This short shaft takes the motion from a spur gear into the reducer that bends a robot's wrist. It goes in last, from outside, and no fitting force may pass through the reducer's small bearings.

Datum is the floor of the reducer's input socket. The socket is 20 mm across with a 6 mm keyway, its mouth is at 22, and an M5 thread goes on below the floor. From 28 to 42 the shaft passes a 32 mm hole in the housing. The gear, bore 20 with a 6 mm keyway, sits between 40 and 56. A cover closes the room at 62.

Peak torque is 9 N m in both directions, at 4,040 rpm in oil. 1,000 a year.

A press fit is ruled out, so both ends are sliding fits, 19.98 mm in the 20 mm bores, with a 6 mm key in each. A long M5 screw down the middle draws the shaft onto the socket's floor, and its pull stays between shaft and socket.

The shaft is turned from 42CrMo4, 59.5 mm long, 2.5 short of the cover. A 24 mm collar from 28 to 40 gives the gear its shoulder and clears the 32 mm hole. A circlip groove at 56 keeps the gear on.

The screw's head sinks into a 10 mm counterbore, 6 deep, so nothing stands out under the cover. That counterbore runs beneath the end of the gear's key seat and leaves 1.5 mm of metal there. Thinner still is the 1 mm land between that key seat and the circlip groove, but the gear pushes the circlip against the groove's other side. At 9 N m the shaft's shear stress is only about 6 MPa.

The model, in CadQuery:

```python
"""A5 input shaft. z counts outward from the wrist's middle; the floor of the reducer's socket is at z = 47."""

import cadquery as cq

FORK_GAP = 75
SPUR_W = 12
SPUR_Y = 91
SPINDLE_END = 106.5  # the shaft's outer end, under the cover
CARTRIDGE_Y = (44, 83, 87)

SPUR_TOP = SPUR_Y + SPUR_W
A5_SOCKET, A5_SCREW_SEAT = FORK_GAP - 28, SPINDLE_END - 6

shaft = (
    cq.Workplane("XY", origin=(0, 0, A5_SOCKET))
    .circle((20 - 0.02) / 2)
    .extrude(SPINDLE_END - A5_SOCKET)
    .edges("%CIRCLE")
    .chamfer(0.5)
)
collar = (
    cq.Workplane("XY", origin=(0, 0, FORK_GAP))
    .circle(24 / 2)
    .extrude(CARTRIDGE_Y[2] - FORK_GAP)
    .edges("%CIRCLE")
    .chamfer(0.5)
)

# M5 clearance hole, counterbored for the screw's head
part = (
    shaft.union(collar)
    .faces(">Z")
    .workplane(origin=(0, 0, SPINDLE_END))
    .cboreHole(5.5, 10, SPINDLE_END - A5_SCREW_SEAT)
)

# Keyseats on the +x side
keyseats = (
    cq.Workplane("YZ")
    .workplane(offset=6.5)
    .pushPoints([(0, SPUR_TOP - 8), (0, A5_SOCKET + 12)])
    .slot2D(14, 6, 90)
    .extrude(12)
)

# DIN 471 groove
groove = (
    cq.Workplane("XY", origin=(0, 0, SPUR_TOP))
    .circle(19 / 2 + 2)
    .circle(19 / 2)
    .extrude(1.3)
)

result = part.cut(keyseats).cut(groove)
```
